- Job: centre a small sensor magnet on the rear shaft of a stepper motor, so that a chip facing it can read the angle.
- Datum: the shaft's end face and axis. The shaft is 5 mm in diameter and 10 mm of it is free.
- The magnet is a disc, 6 mm in diameter and 3 mm thick, magnetised across its diameter. It lies on the shaft's end, and its outer face must stay uncovered.
- Everything turns in a 10 mm hole, at up to 2,000 rpm.
- The part must not disturb the magnet's field.
- Both joints are glued.
- 100 a year.

The magnet is wider than the shaft, so glue alone would leave it off centre. A stepped sleeve guides both. Steel would short the field, so I turn it from brass bar, with both bores cut in one chucking to keep them on one axis.

The outside is 8 mm, which leaves 1 mm all round in the 10 mm hole. One bore is 5.1 mm for the shaft, and the other 6.1 mm and 3 mm deep for the magnet. That gives the glue 0.05 mm a side and limits how far either can sit off centre. The wall round the magnet is 0.95 mm.

The sleeve is 5 mm long. The magnet fills 3 mm, flush with the rim, and 2 mm grips the shaft. That is short, but the joint carries only the inertia of magnet and sleeve. The step between the bores comes level with the shaft's end.

The model, in CadQuery:

```python
"""Magnet cup. It centres the magnet on the motor's rear shaft.

The shaft comes in from z = 0 and ends at z = 2; the magnet lies on it, up to z = 5.
"""

import cadquery as cq

SHAFT_D = 5
MAGNET_D, MAGNET_T, MAGNET_CUP_D, MAGNET_CUP_L, GLUE_GAP = 6, 3, 8, 5, 0.1


def ring(outside, bore, length):
    return cq.Workplane("XY").circle(outside / 2).circle(bore / 2).extrude(length)


magnet_pocket = (
    cq.Workplane("XY")
    .workplane(offset=MAGNET_CUP_L - MAGNET_T)
    .circle((MAGNET_D + GLUE_GAP) / 2)
    .extrude(MAGNET_T)
)

result = ring(MAGNET_CUP_D, SHAFT_D + GLUE_GAP, MAGNET_CUP_L).cut(magnet_pocket)
```
